Eighteen of these close a hamster cage's roof door, at a pitch of 9.47 mm, so 900,000 are needed a year.

Positions are from the door's middle, heights from the centre plane of its frame.

- The bar is welded on top of the frame's end wires, 2.5 mm thick, 128 mm either side of the middle.
- It is also welded under two 2.5 mm cross wires, 47 mm either side of the middle, whose centres are 2.5 mm up.
- The walls round the door stand 130.5 mm either side of the middle.
- Gaps between bars: 9 mm at most.
- One bar alone may get a 10 N push from below.
- Fingers and teeth reach it.

The push settles the thickness. In the middle of the 94 mm span between the cross wires, 10 N gives about 0.175 × 10 × 94 = 165 N·mm. In 1.6 mm wire that is 410 MPa, under the roughly 500 MPa yield of drawn mild steel; 1.2 mm wire would see about 970 MPa. The gaps come to 7.9 mm.

The bar is straightened from coil and cut to 258.5 mm, flush with the outer sides of the frame's wires. Both ends are chamfered by 0.3 mm, so that they do not scratch.

The frame's top and the cross wires' underside lie at one height, so a straight bar cannot simply lie between them. The welder's electrodes press the thicker wires 0.6 mm into the hot bar at all four crossings, and the bar bows by 0.4 mm. The crossings keep 1 mm, which a load test must prove. No forming step is needed before welding.

The model, in FreeCAD:

```python
"""Door bar. A bar as welded: set down on the crown of the frame's ends, and under the two cross wires.

The origin is in the bar's own middle, 1.25 mm above the centre plane of the door's frame.
"""

import math

import FreeCAD as App
import Part
from FreeCAD import Vector

DOOR_L = 256
DOOR_W = 180
FRAME_D, BAR_D, CROSS_D = 2.5, 1.6, 2.5
BARS, CROSS_X = 18, 47
BAR_PITCH, BAR_L = DOOR_W / (BARS + 1), DOOR_L + FRAME_D
WIRE_CHAMFER = 0.3
SET_DOWN = 0.6  # the electrodes press the thicker wires this far into a hot bar
CROSS_Z = (FRAME_D + CROSS_D) / 2
BAR_END_Z, BAR_CROSS_Z = (FRAME_D + BAR_D) / 2 - SET_DOWN, CROSS_Z - (CROSS_D + BAR_D) / 2 + SET_DOWN
BAR_Z, BAR_BOW = (BAR_END_Z + BAR_CROSS_Z) / 2, BAR_END_Z - BAR_CROSS_Z
BAR_FLAT, BAR_BEND_R = CROSS_X + 12, 2000

slope = math.atan2(BAR_BOW, BAR_L / 2 - BAR_FLAT)
bend = BAR_BEND_R * math.tan(slope / 2)  # from a corner of the line to the ends of its arc
bend_x, bend_z = BAR_FLAT + bend * math.cos(slope), -BAR_BOW / 2 + bend * math.sin(slope)
mid_x = BAR_FLAT - bend + BAR_BEND_R * math.sin(slope / 2)  # the middle of the arc
mid_z = -BAR_BOW / 2 + BAR_BEND_R * (1 - math.cos(slope / 2))

points = [
    Vector(-BAR_L / 2, 0, BAR_BOW / 2),
    Vector(-bend_x, 0, bend_z),
    Vector(-BAR_FLAT + bend, 0, -BAR_BOW / 2),
    Vector(BAR_FLAT - bend, 0, -BAR_BOW / 2),
    Vector(bend_x, 0, bend_z),
    Vector(BAR_L / 2, 0, BAR_BOW / 2),
]
line = Part.Wire([
    Part.LineSegment(points[0], points[1]).toShape(),
    Part.Arc(points[1], Vector(-mid_x, 0, mid_z), points[2]).toShape(),
    Part.LineSegment(points[2], points[3]).toShape(),
    Part.Arc(points[3], Vector(mid_x, 0, mid_z), points[4]).toShape(),
    Part.LineSegment(points[4], points[5]).toShape(),
])
end = Part.Circle(points[0], Vector(math.cos(slope), 0, -math.sin(slope)), BAR_D / 2)
bar = line.makePipeShell([Part.Wire([end.toShape()])], True, False)
end_edges = [edge for face in bar.Faces if isinstance(face.Surface, Part.Plane) for edge in face.Edges]
bar = bar.makeChamfer(WIRE_CHAMFER, end_edges)

for x, z, diameter in ((DOOR_L / 2, 0, FRAME_D), (CROSS_X, CROSS_Z, CROSS_D)):
    for wire_x in (-x, x):
        wire = Part.makeCylinder(
            diameter / 2, BAR_PITCH, Vector(wire_x, -BAR_PITCH / 2, z - BAR_Z), Vector(0, 1, 0)
        )
        bar = bar.cut(wire)

result = bar
Part.show(result)
```
